A small brushed motor of 17 g slides into an open cradle on a toy car's gearbox. This part keeps it there. It must go on and come off by hand, many times, without tools.

The datum is the end face of the motor's rear cap:
- The cap is 15.1 mm over its two flats, with edges rounded to 2.2 mm. In its middle stands a boss 9.8 mm across and 2.3 mm high, which must stay free.
- Solder tabs stick out sideways 2.7 mm from the end, from 7.6 mm off the motor's axis outward.
- The cradle has a hook on each flat side, 4.6 mm wide, 3.2 mm long and 2.3 mm high, with a 1 mm lip that leaves 1.3 mm of room under it. Its holding face is 19.5 mm from the datum, and its foot 8.65 mm from the axis.

The car is used indoors and gets knocked about. 200,000 are needed a year.

The part has to stretch over two hooks and then keep pulling, so I mould it in TPU as one U-shaped band with a buckle at each end.

From the motor's end to the hooks is 19.5 mm. I make the strap 0.6 mm shorter, about 3 % of stretch, so it presses the motor into the cradle and takes up tolerances.

The band is 0.9 mm thick and 8 mm wide, which keeps it clear of the solder tabs. Across the cap it widens to 13.4 mm around a 10 mm hole for the boss, so that material remains on both sides. The hole also keeps the strap centred.

Each buckle is 1.2 mm thick with a 4.6 x 5.8 mm window, longer and wider than the hook, so a thumb can push it over. A bar of 2.3 mm then sits behind the hook, under its lip. The mould's halves form the windows, and one core fills the loop and leaves through its open end.

The part in CadQuery (millimetres):

```python
"""Motor strap. The end face of the motor's cap lies at x = -51.3 and the hooks toward +x; x = 0 is the axis of the car's wheel. The motor's axis is y = z = 0, and its flats face up and down z."""

import cadquery as cq

BOX_FRONT = -26.3
BOX_W = 22.4
CRADLE_WALL = 1
HOOK_X = -31.8
MOTOR_FLATS = 15.1
CAN_L = 20
CAP_L = 5
CAP_BOSS_D = 9.8
CAP_END_X = BOX_FRONT - CAN_L - CAP_L
CRADLE_PLAY = 0.2
CRADLE_SEAT = (MOTOR_FLATS + CRADLE_PLAY) / 2
CRADLE_BACK = CRADLE_SEAT + CRADLE_WALL
STRAP_T, STRAP_W, STRAP_EYE_D, STRAP_BEND_R = 0.9, 8, 13.4, 2.8
STRAP_STRETCH = 0.3  # drawn so far into the motor's cap, and again into the hooks
STRAP_HOLE = CAP_BOSS_D + 0.2
STRAP_PAD_X, STRAP_PAD_D, STRAP_PAD_H = CAP_END_X + 2.2, 4.4, 0.2
BUCKLE_L, BUCKLE_W, BUCKLE_T, BUCKLE_BAR, WINDOW_L, WINDOW_W = 9, 10.8, 1.2, 2, 4.6, 5.8
BUCKLE_X = HOOK_X + BUCKLE_BAR - BUCKLE_L


def strap_loop(offset):
    """The room inside the strap, grown by offset."""
    root, corner, end_x = CRADLE_BACK + offset, MOTOR_FLATS / 2 + 0.1 + offset, CAP_END_X + STRAP_STRETCH - offset
    return (
        cq.Workplane("XZ", origin=(0, STRAP_EYE_D, 0))
        .polyline([(BUCKLE_X, root), (end_x, corner), (end_x, -corner), (BUCKLE_X, -root)])
        .close()
        .extrude(2 * STRAP_EYE_D)
        .edges("|Y").edges("<X")
        .fillet(STRAP_BEND_R + offset)
    )


def rounded_plate(length, width, radius, x, z):
    """A plate as thick as the buckle, centred on x, with its underside at z."""
    return (
        cq.Workplane("XY")
        .box(length, width, BUCKLE_T, centered=(True, True, False))
        .edges("|Z")
        .fillet(radius)
        .translate((x, 0, z))
    )


# a round ejector pad on each bend
pads = strap_loop(STRAP_T + STRAP_PAD_H).intersect(
    cq.Workplane("XY", origin=(STRAP_PAD_X, 0, -BOX_W / 2)).circle(STRAP_PAD_D / 2).extrude(BOX_W)
)

# the band widens round the motor's boss
knee = MOTOR_FLATS / 2 - 0.3
half = [(STRAP_W / 2, -2 * CRADLE_BACK), (STRAP_W / 2, -knee), (STRAP_EYE_D / 2, -knee / 3), (STRAP_EYE_D / 2, knee / 3), (STRAP_W / 2, knee), (STRAP_W / 2, 2 * CRADLE_BACK)]
outline = (
    cq.Workplane("YZ", origin=(BUCKLE_X, 0, 0))
    .polyline(half + [(-y, -z) for y, z in half])
    .close()
    .moveTo(0, 0)
    .circle(STRAP_HOLE / 2)
    .extrude(CAP_END_X - 2 - BUCKLE_X)
)

strap = strap_loop(STRAP_T).union(pads).cut(strap_loop(0)).intersect(outline)

for z in (CRADLE_BACK, -CRADLE_BACK - BUCKLE_T):  # a buckle for each hook
    buckle = rounded_plate(BUCKLE_L, BUCKLE_W, 1, BUCKLE_X + BUCKLE_L / 2, z)
    window = rounded_plate(WINDOW_L, WINDOW_W, 0.4, HOOK_X - STRAP_STRETCH - WINDOW_L / 2, z)
    strap = strap.union(buckle.cut(window))

result = strap
```
